We need the raised strip along the top of a small black flying toy. It hides weight-saving openings in the hood and must stand out from the black. Origin: craft's centre line, midway between the axles, nose toward −y, z from the floor.

The hood's crown runs through (y, z) = (−62.5, 30.3), (−52, 32.4), (−35, 34.7), (−12, 36.4), (2, 35.7), (18, 34.2), and falls about 0.7 mm at 8 mm off centre in the middle. From y = 24 a ridge 7 mm wide rises to z = 34. The openings lie between y = −54 and 19 and are up to 12 mm wide.

Two round seats, 3.6 mm across at z = 36, are at y = −26 and 2. Each is 1.8 mm thick with a 1.6 mm hole, reached from inside. Propellers sweep 37.7 mm round (±41, ±45), and stay above z = 42 over the middle of the body. It carries only knocks. Make 100,000 a year.

This is a cover, so it should be light and show no fixings. I make it as an ABS moulding with a 0.95 mm wall, parted along the surface that lies on the hood, and spray it silver. The hollow runs well into both ends, from y = −60 to y = 25. If it stopped at y = −55 and y = 22.5, the plastic just beyond would be over 3 mm thick, more than three times the wall, so it would sink visibly there and slow each shot. Only the short tips are solid, and they taper from about 2 mm at most.

It is a long blister, about 90 mm by 16 mm, tapering to both ends. That covers every opening with a margin, and the rear tip runs out on the ridge. The top peaks at z = 41.8, near y = −5. The propeller discs reach over it only well forward of that, where it is lower.

The underside follows the hood with a gap of 0.08 mm, and the ridge with 0.16 mm, so the edge looks closed without rocking on high spots. Two posts, 3.4 mm across, stand on the seats at z = 36. Their pilot holes, 1.16 mm across and 3.8 mm deep, take 1.4 × 5 mm tapping screws from inside; 5 − 1.8 = 3.2 mm of each screw is in the post. A groove 0.8 mm wide and 0.3 mm deep crosses the top at y = −2.

The part in CadQuery (millimetres):

```python
"""Canopy."""

import math
import cadquery as cq

SEAM = 16  # height of the axles and of the seam between the shells
WALL = 0.92
LEAST_DRAFT = 0.6
BODY = [
    (-72, 0.6, 0.45, 20, 0.4, 20.2, 0.3, 20.4, 0.15, 20.6, 20.7, 14.6, 0.2),
    (-70.4, 2.9, 2.5, 21.3, 2, 21.8, 1.3, 22.2, 0.4, 23.1, 23.3, 12.6, 1.2),
    (-67, 7.2, 6.7, 22.9, 5.6, 24.4, 3.8, 25.3, 2.7, 26.7, 27.2, 10.4, 2.8),
    (-62.5, 12, 11.3, 23.7, 9.7, 27, 6.4, 28.2, 5.6, 29.6, 30.3, 9, 4),
    (-59, 14.4, 13.6, 24, 11.8, 27.8, 7.4, 29, 6.7, 30.4, 31.2, 8.5, 4.4),
    (-52, 17, 16.1, 24.3, 14.2, 28.8, 8.9, 29.9, 8.3, 31.3, 32.4, 7.8, 4.6),
    (-44, 19, 18, 24.6, 16.4, 29.7, 10.4, 30.8, 9.8, 32.2, 33.5, 7.3, 4.6),
    (-35, 20.7, 19.8, 25, 18.9, 30.6, 12.7, 32, 12.1, 33.4, 34.7, 7, 4.6),
    (-30, 21.3, 20.4, 25.2, 20, 30.8, 15.8, 32, 15.2, 33.4, 35.4, 7, 4.6),
    (-23, 21.8, 21.1, 25.3, 20.8, 29.6, 19, 31.1, 18.4, 32.5, 36.2, 7, 4.6),
    (-12, 21.4, 20.7, 25, 20.4, 28.6, 18.8, 30.6, 18, 31.8, 36.4, 7, 4.4),
    (2, 20, 19.3, 24.5, 19, 27.2, 17.4, 29.2, 16.6, 30.2, 35.7, 7, 3.8),
    (18, 18, 17.3, 23.5, 17.1, 26.2, 15.1, 28.4, 14.3, 29.3, 34.2, 7, 2.8),  # the waist and the belly
    (30, 16, 15.4, 22.5, 15.1, 25.4, 13.1, 27.5, 12.3, 28.3, 32.6, 7, 2.1),
    (40, 15, 14.4, 22, 14.2, 24.6, 12.2, 26.7, 11.4, 27.5, 31.4, 7.3, 4),
    (52, 14.4, 13.9, 21.5, 13.7, 24, 11.7, 26, 10.9, 26.8, 30.2, 9.2, 4.4),
    (60, 13.2, 12.7, 21.2, 12.5, 23.6, 10.6, 25.5, 9.8, 26.3, 29.3, 10, 4),
    (65.5, 10.2, 9.7, 20.8, 9.5, 23, 8, 24.7, 7.3, 25.4, 27.8, 11.2, 3.2),
    (68, 6.4, 6, 20, 5.8, 21.8, 4.9, 23, 4.4, 23.6, 25.2, 12.6, 2.2),  # the tail's face
]
NOSE_Y, TAIL_Y = BODY[0][0], BODY[-1][0]
END_LEAN = 0.035  # draft of the end faces, mm a mm
FIN = [(24, 3.4, 34), (32, 3.6, 33.9), (42, 3.6, 33.2), (52, 3.4, 31.9), (59, 2.8, 30.4), (62.5, 1.6, 28.9)]
CANOPY = [(-63.2, 0.7, 30.9), (-60, 2, 33), (-55, 3.3, 35.1), (-47, 4.8, 37.5), (-35, 6.3, 39.9), (-20, 7.4, 41.4), (-5, 8, 41.8), (8, 7.6, 40.8), (18, 6.2, 38.7), (24, 4.3, 36.4), (26.5, 2.2, 34.6)]
CANOPY_WALL, CANOPY_GAP = 0.95, 0.08
CANOPY_GROOVE_Y, CANOPY_GROOVE = -2, (0.8, 0.3)
CANOPY_POSTS, CANOPY_SEAT = [(0, -26), (0, 2)], 36
SCREW_L = 5
PILOT_R = 0.58
BOSS_R = 1.7


def blend(rows, count):
    """Rows at even steps, on smooth curves through the given ones that never overshoot them."""
    steps = [math.hypot(b[0] - a[0], max(abs(v - u) for u, v in zip(a[1:], b[1:]))) for a, b in zip(rows, rows[1:])]
    rates = [[(v - u) / h for u, v in zip(a, b)] for a, b, h in zip(rows, rows[1:], steps)]
    slopes = [rates[0], *([2 * p * q / (p + q) if p * q > 0 else 0 for p, q in zip(a, b)] for a, b in zip(rates, rates[1:])), rates[-1]]
    out = []
    for i in range(count):
        s, k = i * sum(steps) / (count - 1), 0
        while k < len(steps) - 1 and s > steps[k]:
            s, k = s - steps[k], k + 1
        t, h = s / steps[k], steps[k]
        out.append([(1 + 2 * t) * (1 - t) ** 2 * a + t * (1 - t) ** 2 * h * p + t * t * (3 - 2 * t) * b + t * t * (t - 1) * h * q for a, b, p, q in zip(rows[k], rows[k + 1], slopes[k], slopes[k + 1])])
    return out


def row_at(rows, place):
    """The row at a place along a table."""
    fine = blend(rows, 400)
    a, b = next((a, b) for a, b in zip(fine, fine[1:]) if b[0] >= place - 1e-9 or b is fine[-1])
    return [u + (v - u) * (place - a[0]) / (b[0] - a[0]) for u, v in zip(a, b)]


def body_section(y, past):
    """One section of the body above the seam, running past the seam."""
    def at(p, hand=1):
        return cq.Vector(hand * p[0], y - END_LEAN * y / y_half * (p[1] - SEAM), p[1])

    y_half = (TAIL_Y - NOSE_Y) / 2
    _, half, *top, crown, _, _ = row_at(BODY, y)
    shoulder, bulge, foot, edge = zip(top[::2], top[1::2])
    start = (half + (half - shoulder[0]) * past / (shoulder[1] - SEAM), SEAM - past)
    runs = [[start, shoulder], [shoulder, bulge, foot], [foot, edge]]
    arch = (0.58 * edge[0], edge[1] + (crown - edge[1]) * 4 / 3)
    curves = [[at(p) for p in run] for run in runs] + [[at(edge), at(arch), at(arch, -1), at(edge, -1)]] + [[at(p, -1) for p in run[::-1]] for run in runs[::-1]]
    return cq.Wire.assembleEdges([cq.Edge.makeBezier(c) for c in curves] + [cq.Edge.makeLine(at(start, -1), at(start))])


def body_form():
    """The skin of the body above the seam."""
    return cq.Workplane(obj=cq.Solid.makeLoft([body_section(r[0], 2) for r in blend(BODY, 56)]))


def arch(half, high, full):
    """Control points (across, up) of an oval arch."""
    side = [(half, 0), (half, (0.8 + 0.27 * full) * high), ((0.4 + 0.6 * full) * half, (1.2 - 0.135 * full) * high)]
    return side + [(-u, v) for u, v in side[::-1]]


def blister_wire(y, half, top, sunk, full=0.0):
    """A section of the canopy or the fin, rooted below the hood's crown."""
    base = row_at(BODY, y)[10] - sunk
    points = [cq.Vector(u, y - END_LEAN * y / 30 * v, base + v) for u, v in arch(half, top - base, full)]
    return cq.Wire.assembleEdges([cq.Edge.makeBezier(points), cq.Edge.makeLine(points[-1], points[0])])


def canopy_form(hollow=False):
    rows = CANOPY
    if hollow:
        # it runs on into both ends, so that they don't sink; there it lies further in, to keep the wall on the steeper slope
        rows = [(-60, 1, 31.9)] + [(y, half - CANOPY_WALL, top - CANOPY_WALL * 1.05) for y, half, top in CANOPY[2:-2]] + [(24, 3.2, 35.3), (25, 2.3, 34.5)]
    return cq.Workplane(obj=cq.Solid.makeLoft([blister_wire(*r, 1.9 if hollow else 1.6) for r in blend(rows, 30)]))


def fin_form():
    return cq.Workplane(obj=cq.Solid.makeLoft([blister_wire(*r, 0.7, -0.6) for r in blend(FIN, 16)]))


def taper(length, draft):
    return length * math.tan(math.radians(draft))


def post(r, z0, z1, draft, at):
    """A round post or core pin of radius r at z0 that narrows toward z1."""
    return cq.Solid.makeCone(r, r - taper(z1 - z0, draft), z1 - z0, cq.Vector(*at, z0), cq.Vector(0, 0, 1))


def canopy_band(more, reach):
    """A slice of the canopy about the groove, larger all round by more."""
    _, half, top = row_at(CANOPY, CANOPY_GROOVE_Y)
    wire = blister_wire(CANOPY_GROOVE_Y, half + more, top + more, 1.6 + more / 2)
    band = cq.Solid.extrudeLinear(wire, [], cq.Vector(0, 2 * reach, 0))
    return cq.Workplane(obj=band).translate((0, -reach, 0))


def canopy_skin():
    """The canopy's outside, with the groove across it."""
    wide, deep = CANOPY_GROOVE
    return canopy_form().cut(canopy_band(1, wide / 2).cut(canopy_band(-deep, wide)))


def canopy_core():
    """The hood that the canopy lies on and the room above it, less the two posts."""
    core = (
        body_form().translate((0, 0, CANOPY_GAP))
        .union(fin_form().translate((0, -2 * CANOPY_GAP, 2 * CANOPY_GAP)))
        .union(canopy_form(True))
    )
    for at in CANOPY_POSTS:
        core = core.cut(post(BOSS_R, CANOPY_SEAT, 43, -LEAST_DRAFT, at))
    for at in CANOPY_POSTS:
        core = core.union(post(PILOT_R, CANOPY_SEAT - 1, CANOPY_SEAT + SCREW_L - 1.2, LEAST_DRAFT, at))
    return core


result = canopy_skin().cut(canopy_core())
```
